A union nut holds the lower half of our waterjet cutting head to the nozzle. The nut slips onto the nozzle's shank from below, and then needs something on the shank to hang from. That is this part, 200 a year.

Take the shank's stop shoulder, 15.5 mm across, as zero and count downward. The shank has an M14x1 left-hand thread from 1.5 to 6.5 mm. The lower half of the head ends at 7 mm and must not touch this part.

The nut's roof has a 16 mm hole and presses down on this part, level with the stop. The pull is 11.4 kN. Seen from above, the nut is tightened clockwise. Its M22x1 thread, about 20.9 mm inside, is the only way in: the part and its key must both pass through it. It may be splashed with water and garnet.

The collar is a threaded ring, turned from cold-drawn 316, which resists the wet and yields at 690 MPa.

**Diameter.** At 20.5 mm it passes the nut's thread with 0.2 mm to spare on each side. Outside the nut's 16 mm hole this leaves a face of 129 mm², so 11.4 kN press on it with 88 MPa. The nut is of 316 too and turns on this face as it is tightened. Dry, the two would gall, so the face must get anti-seize paste each time before the lower half goes on, and so must the nut's M22x1 thread, as the torque below counts on paste on both. The nut's roof covers the face, so the collar has to come out with its key for this. Paste also makes the nut pull harder for the same torque: 50 N m give 50 / (0.2 x 0.022) = 11,400 N at the usual dry nut factor of 0.2, but about 15 kN at the 0.15 common with paste. So with such a paste the nut is tightened to 0.15 x 0.022 x 11,400 = 38 N m, which keeps the pull at 11.4 kN. A paste with another factor needs its own torque.

**Length.** 6.5 mm fills the shank from the stop to the end of its thread and stays 0.5 mm clear of the part below. About 4.3 mm of full thread engages. If half of that cylinder carries, the thread shears at 11.4 kN / (π x 14 x 4.3 / 2) = 120 MPa.

**Hand.** The nut drags the collar clockwise as it is tightened. On a left-hand thread that screws the collar up against its stop; a right-hand one would let it creep down.

**Key.** Two slots, 3.2 mm wide and 1.5 deep, take the pegs of a tubular key. They are in the lower end, so the loaded face stays whole.

The model, in build123d:

```python
"""Union collar. A tubular key with two pegs reaches its slots inside the union nut, and tightens it against the nozzle body's stop.
The origin is on the collar's lower end, 6.5 mm below that stop, and Z points up."""

from build123d import *

SHANK_M = 14
BODY_SHOULDER_Z = 105
BODY_TOP_Z = 113
UNION_H = 18.5
UNION_ROOF = 4
UNION_GAP = 0.5
UNION_Z, UNION_COLLAR_Z, UNION_COLLAR_D = BODY_SHOULDER_Z + UNION_GAP, BODY_TOP_Z + UNION_GAP, 20.5
UNION_COLLAR_L = UNION_Z + UNION_H - UNION_ROOF - UNION_COLLAR_Z
UNION_SLOT = (3.2, 1.5)
UP = (Align.CENTER, Align.CENTER, Align.MIN)


def ring(inside, outside, height):
    with BuildPart() as piece:
        Cylinder(outside / 2, height, align=UP)
        Hole(inside / 2)
    return piece.part


with BuildPart() as collar:
    add(ring(SHANK_M, UNION_COLLAR_D, UNION_COLLAR_L))
    Box(2 * UNION_COLLAR_D, *UNION_SLOT, align=UP, mode=Mode.SUBTRACT)

result = collar.part
```
